A robot carries crates on a roller deck. At each open side a blade rises to keep the crate aboard, and drops to let it pass. Worst case: 300 kg runs into it at 0.39 m/s with no brake.

Heights are from the floor with the blade up. The rollers' tops are at 608; the blade should stand at least 20 mm above them, and its 50 mm stroke must take it well below. It slides in four grooved bronze blocks, in pairs at 360 and 520, each 30 mm tall. The groove floors are 141.6 mm apart, and the grooves will be cut to suit your thickness. A lifting link lies against the inner face, with M5 threads at 496, 10 mm either side of the middle.

For the stand's sake, the blow at the blade's top must stay under 5,000 N. Crate edges scrape the blade. 300 a year.

The crate brings ½ × 300 × 0.39² = 23 J, and a stiff stop would turn that into a very high force. So the blade is a spring: a plain 6 mm plate, 140 mm wide, that gives about 10 mm at its top and peaks near 4,500 N. Stiffness grows with the cube of thickness, so 10 mm plate would double the force.

Struck at 627, 107 mm above the upper blocks, it bends with 480 N m, or 570 MPa over the full width. Beside the 84 × 80 mm window between the blocks it reaches about 670 MPa. S355 would stay bent. Wear steel of 450 HB springs back, and crate edges hardly mark it.

The top is at 637, 29 mm above the rollers, and drops to 587. The foot, at 345, covers the lower blocks fully.

It is laser-cut flat, with two 5.5 mm holes for the link. The paint is masked off the sliding edges.

The model, in FreeCAD:

```python
"""Stop blade."""

import FreeCAD as App
import Part
from FreeCAD import Vector

HALF_L = 540  # half the robot's length; here it only makes the hole cuts long enough
BLADE_X, BLADE_T, BLADE_HALF, BLADE_TOP = 360, 6, 70, 637
BLADE_WINDOW = (84, 80)
BLADE_WINDOW_Z = 415
GUIDE_BLOCK = (40, 30, 20)
GUIDE_BLOCK_Z = (360, 520)
LINK_SCREW_Y = 10
LINK_SCREW_Z = 496
CLEAR = {3: 3.4, 4: 4.5, 5: 5.5, 6: 6.6, 8: 9, 10: 11}
LEFT = Vector(1, 0, 0)
SIDES = (1, -1)


def rounded_plate(width, height, z, radius):
    """A plate of the blade's thickness, centred on y = 0 and z, with round corners."""
    plate = Part.makeBox(BLADE_T, width, height, Vector(BLADE_X - BLADE_T, -width / 2, z - height / 2))
    corners = [e for e in plate.Edges if abs(e.BoundBox.XLength - BLADE_T) < 0.01]
    return plate.makeFillet(radius, corners)


def side_holes(d, points):
    """Through holes along x, at (y, z)."""
    return [Part.makeCylinder(d / 2, 2 * HALF_L, Vector(0, y, z), LEFT) for y, z in points]


BLADE_FOOT = GUIDE_BLOCK_Z[0] - GUIDE_BLOCK[1] / 2


def link_screws():
    return [(s * LINK_SCREW_Y, LINK_SCREW_Z) for s in SIDES]


blade = rounded_plate(2 * BLADE_HALF, BLADE_TOP - BLADE_FOOT, (BLADE_FOOT + BLADE_TOP) / 2, 4)
blade = blade.cut(rounded_plate(*BLADE_WINDOW, BLADE_WINDOW_Z, 25))
blade = blade.cut(side_holes(CLEAR[5], link_screws()))

result = blade
Part.show(result)
```
